A camera's shutter has two of these, lapping over each other to close a round light opening 21 mm across. They must swing clear and return within hundredths of a second.

Measured from the lens axis:
- Pivots: 1.6 mm pegs, 19 mm below the axis and 5 mm to either side, one for each.
- Drive: a single 1.5 mm pin works both. It moves from 20.95 to 17.05 mm below the axis, on an arc about one of the pegs, so its distance from the other changes between 5.4 and 4.6 mm.
- The pair shares a gap 0.32 mm deep between two plates.
- The housing's radius is 27.3 mm. Round spacers, 4.4 mm across, stand at 24.6 mm on the diagonals.
- When shut, no light may pass, even with play in the pivots.

It runs dry and dusty. 40,000 a year.

Two pieces and their play must fit in 0.32 mm, and each is flung open and shut, so thin and light matter most. Hard spring steel foil of 0.1 mm stays flat at that thickness and weighs about a quarter of a gram here. It is blanked in a compound die, which cuts outline and holes together, and blackened against reflections.

The body is part of a 12 mm radius disc about the lens axis, 1.5 mm more than the opening. It is cut off beyond the centre line: 0.9 mm past it at the bottom of the opening and 2.3 mm at the top, where pivot play moves it most. Turned over on the other peg, the same shape makes the pair, and the overlap is twice that.

The pin moves it 42.6 degrees, which just takes the cut edge out of the 21 mm opening. A slot 1.6 mm wide lets the pin slide as its distance from the peg changes. The pivot hole is 1.7 mm.

The part in OpenSCAD (millimetres):

```openscad
// Blade, drawn shut. The origin is on its pivot, halfway through the foil; the lens axis is at x = 5, y = 19.

$fn = 96;

APERTURE = 21;
BLADE_T = 0.1;
STEEL_PIN = 1.5;
PEG = [5, 19];
PEG_D = 1.6;
THROW = 1.95;

drive = [PEG[0], -THROW];

// A round-ended bar between two centres.
module link(a, b, width) {
    hull()
        for (p = [a, b])
            translate(p) circle(d = width);
}

module disc() {
    translate(PEG) circle(r = APERTURE / 2 + 1.5, $fn = 192);
}

module arm() {
    polygon([[1.5, -1.5], [6, 4], [6, 16], [-6.5, 22], [-2.1, -0.6]]);
}

// the blades overlap most where their play is greatest
module edge() {
    translate([PEG[0] + 1, APERTURE / 2])
        rotate(-4)
            translate([15, 10])
                square([30, 40], center = true);
}

module pivot() {
    circle(r = PEG_D / 2 + 0.05);
}

linear_extrude(height = BLADE_T, center = true)
    difference() {
        union() {
            difference() {
                union() {
                    disc();
                    arm();
                }
                edge();
            }
            link([0, 0], drive, 4.4);
        }
        link(drive * 0.84, drive * 1.03, STEEL_PIN + 0.1);
        pivot();
    }
```
